- Short shaft in a robot's wrist, between a bevel wheel and the spur wheel that turns the torch.
- Distances run from the crossing point of the bevel axes.
- Bevel wheel: front face at 5 mm, hub ending at 17 mm; it must not slip on the shaft.
- Ball bearing 608 from 17 to 24 mm; needle bearing HK1010 (10 × 14 × 10) from 25 to 35 mm, running straight on the shaft.
- Spur wheel: 80 teeth, module 0.8, 20°, profile shift −0.5, centres 37.6 mm, from 35.5 to 46.5 mm. The room ends at 47 mm.
- The shaft goes in from the bevel end, through the needle bearing's 14 mm seat.
- 3.5 N m at peak, reversing, 710 rpm, greased.

At 37.6 mm centres the pair has 94 teeth, so this pinion has 14. The wheel's −0.5 shift asks for +0.5 here, which also keeps so small a pinion from being undercut. Its tips come to 13.6 mm and just pass the 14 mm seat. Its root circle is 10 mm, the same as the needle race, so the hob runs out over the shaft.

At peak the teeth carry 3.5 / 0.0056 = 625 N. On 11 mm of face that is about 1,160 MPa of flank pressure, so the piece is 16MnCr5, case-hardened. The needles run on it directly, and race and 8 mm journal are ground.

The bevel wheel sits on the first 10 mm, where two flats 6.5 mm apart drive it. An M3 thread in the end clamps it against the ball bearing. The M3 end is left out of the hardening.

The part in CadQuery (millimetres):

```python
"""J6 pinion shaft."""

import math
import cadquery as cq

J6_MODULE, J6_PINION_TEETH, J6_SHIFT = 0.8, 14, 0.5
J6_BACKLASH = 0.04
NEEDLE_BEARING_BORE = 10  # shaft diameter, inside the needles
SMALL_BEARING = (8, 22, 7)
LAY_BEARING = 17
LAY_TIP = 7
J6_GEAR_BACK = 35.5
J6_GEAR_T = 11
LAY_SHOULDER = LAY_BEARING + SMALL_BEARING[2]
LAY_END = J6_GEAR_BACK + J6_GEAR_T
SCREW_D, SCREW_PITCH, SCREW_LENGTH, SCREW_GRIP = 3, 0.5, 8, 2  # bevel screw, ISO7380


def tip_r(module, teeth, shift=0):
    return module * (teeth / 2 + 1 + shift)


J6_PINION_R = tip_r(J6_MODULE, J6_PINION_TEETH, J6_SHIFT)
LAY_FLAT = 3.25
LAY_JOURNAL_R, LAY_RACE_R = SMALL_BEARING[0] / 2 + 0.003, NEEDLE_BEARING_BORE / 2 - 0.003  # k5 and h5
LAY_CHAMFER = 0.3


def rod(r, z0, z1):
    return cq.Workplane("XY", origin=(0, 0, z0)).circle(r).extrude(z1 - z0)


def involute_gaps(module, teeth, shift, backlash):
    """The points of one tooth gap of a 20 degree gear, about x, from the root to beyond the tips."""
    pitch, pressure = module * teeth / 2, math.radians(20)
    base, root, tip = pitch * math.cos(pressure), pitch - module * (1.25 - shift), pitch + module * (1.15 + shift)
    half = (math.pi * module / 2 - 2 * shift * module * math.tan(pressure) + backlash) / (2 * pitch) - (math.tan(pressure) - pressure)
    first, last = (math.tan(math.acos(base / r)) for r in (max(base, root + 0.2 * module), tip))
    flank = [(base * math.hypot(1, roll), half + roll - math.atan(roll)) for roll in (first + (last - first) * k / 4 for k in range(5))]
    return [(r * math.cos(a), r * math.sin(a)) for r, a in [(root, 0.85 * flank[0][1]), *flank]]


def tooth_gap(points, z0, z1):
    upper, lower = points, [(x, -y) for x, y in points]
    return (
        cq.Workplane("XY", origin=(0, 0, z0))
        .moveTo(*lower[0])
        .lineTo(*upper[0])
        .lineTo(*upper[1])
        .threePointArc(upper[2], upper[3])
        .threePointArc(upper[4], upper[5])
        .threePointArc((math.hypot(*upper[5]), 0), lower[5])
        .threePointArc(lower[4], lower[3])
        .threePointArc(lower[2], lower[1])
        .close()
        .extrude(z1 - z0)
    )


journal = rod(LAY_JOURNAL_R, LAY_TIP, LAY_SHOULDER).faces("<Z").chamfer(LAY_CHAMFER)
race = rod(LAY_RACE_R, LAY_SHOULDER, J6_GEAR_BACK).faces("<Z").chamfer(LAY_CHAMFER)
pinion = rod(J6_PINION_R, J6_GEAR_BACK, LAY_END).faces("<Z or >Z").chamfer(LAY_CHAMFER)
shaft = journal.union(race).union(pinion)

# the flats that the bevel wheel drives
flat = (
    cq.Workplane("XY")
    .box(5 - LAY_FLAT, 10, LAY_BEARING, centered=(False, True, False))
    .translate((LAY_FLAT, 0, 0))
)
shaft = shaft.cut(flat).cut(flat.mirror("YZ"))

# the thread at its major diameter, and the tap drill's run beyond it
thread_depth = SCREW_LENGTH - SCREW_GRIP + 2 * SCREW_PITCH
shaft = (
    shaft.faces("<Z")
    .workplane(origin=(0, 0, LAY_TIP))
    .cboreHole(SCREW_D - SCREW_PITCH, SCREW_D, thread_depth, thread_depth + 2 * SCREW_PITCH)
)

# the teeth, with one on x
gap = tooth_gap(involute_gaps(J6_MODULE, J6_PINION_TEETH, J6_SHIFT, J6_BACKLASH), J6_GEAR_BACK, LAY_END)
for k in range(J6_PINION_TEETH):
    shaft = shaft.cut(gap.rotate((0, 0, 0), (0, 0, 1), 360 * (k + 0.5) / J6_PINION_TEETH))

result = shaft
```
